- Ties together the two sliding posts at the top of an exoskeleton's back, and carries the shoulder straps and a tablet tray.
- Datum: the centreline and the lowest post screws.
- Posts: M4 threads 121 either side, at heights 0, 42 and 80. The posts are 8 wide and end at height 93.
- Tablet tray, behind: M4 threads 103 either side, at 4 and 62.
- Shoulder straps, in front: M5 screws 62 either side, at 4 and 30. They are undone from the front for washing, with the tray in place behind.
- The fixed rails end at height -16 when the back is lowered; stay above them.
- Each strap pulls forward with up to 210 N.
- Indoor clinic use, wiped down.
- 60 needed yearly.

Everything here meets in one plane, so a flat sheet does the job: 3 mm 6061-T6, laser-cut, with its holes drilled in a jig.

The plate is 250 mm wide, which reaches the posts' outer faces, and 107 mm high, from -14 to 93. That leaves 2 mm above the rails.

A 68 x 62 mm window saves about 33 g. It leaves strips of 20 and 25 mm across the middle. Each strap pulls 59 mm inboard of its post, so the bending moment is 210 × 59 = 12,400 N mm. On 45 mm of 3 mm sheet that is 184 MPa, against a yield of about 275 MPa. A larger window would eat into that margin.

The strap holes are 6.4 mm, for self-clinching M5 nuts, so nobody has to hold a nut behind the tray. Post and tray holes are 4.5 mm clearance. The corners are rounded, 3 mm below and 8 mm above.

CAD program (CadQuery, mm):

```python
"""Top plate. X runs across from the centreline, Y up from 358 below the lowest post screws, Z forward from the posts' front faces."""

import cadquery as cq

BACK_W = 270
RAIL_T = 12
POST_T = 8
POST_Z = (205, 451)
POST_GROOVE = 2
TOP_PLATE_Z, TOP_PLATE_T, TOP_SCREWS = 344, 3, (358, 400, 438)
TABLET = (210, 124, 9)
HOLDER_SCREWS = (362, 420)
SHOULDER_X = 62
SHOULDER_SCREWS = (362, 388)
CLEAR = {2.5: 2.9, 3: 3.4, 4: 4.5, 5: 5.5, 6: 6.4, 8: 8.4, 10: 10.2}
CLINCH_NUT = {4: (5.4, 7.9), 5: (6.4, 8.7)}  # hole in the sheet, outside


def span(x0, x1, y0, y1, t):
    """A plate between limits, t thick, standing on XY."""
    return cq.Workplane("XY", origin=(x0, y0, 0)).box(x1 - x0, y1 - y0, t, centered=False)


def holes(at, d, depth):
    """Tools for holes of one diameter, upwards from the points."""
    return cq.Workplane("XY").pushPoints(at).circle(d / 2).extrude(depth)


POST_X = BACK_W / 2 - RAIL_T + POST_GROOVE - POST_T / 2
HOLDER_X = TABLET[0] / 2 - 2


def make_top_plate():
    half = POST_X + POST_T / 2
    window = span(-34, 34, TOP_PLATE_Z + 20, POST_Z[1] - 25, TOP_PLATE_T).edges("|Z").fillet(12)
    screws = [(s * x, z) for s in (1, -1) for x, rows in ((POST_X, TOP_SCREWS), (HOLDER_X, HOLDER_SCREWS)) for z in rows]
    nuts = [(s * SHOULDER_X, z) for s in (1, -1) for z in SHOULDER_SCREWS]
    return (
        span(-half, half, TOP_PLATE_Z, POST_Z[1], TOP_PLATE_T)
        .edges("|Z and <Y").fillet(3)
        .edges("|Z and >Y").fillet(8)
        .cut(window)
        .cut(holes(screws, CLEAR[4], TOP_PLATE_T))
        .cut(holes(nuts, CLINCH_NUT[5][0], TOP_PLATE_T))
    )


result = make_top_plate()
```
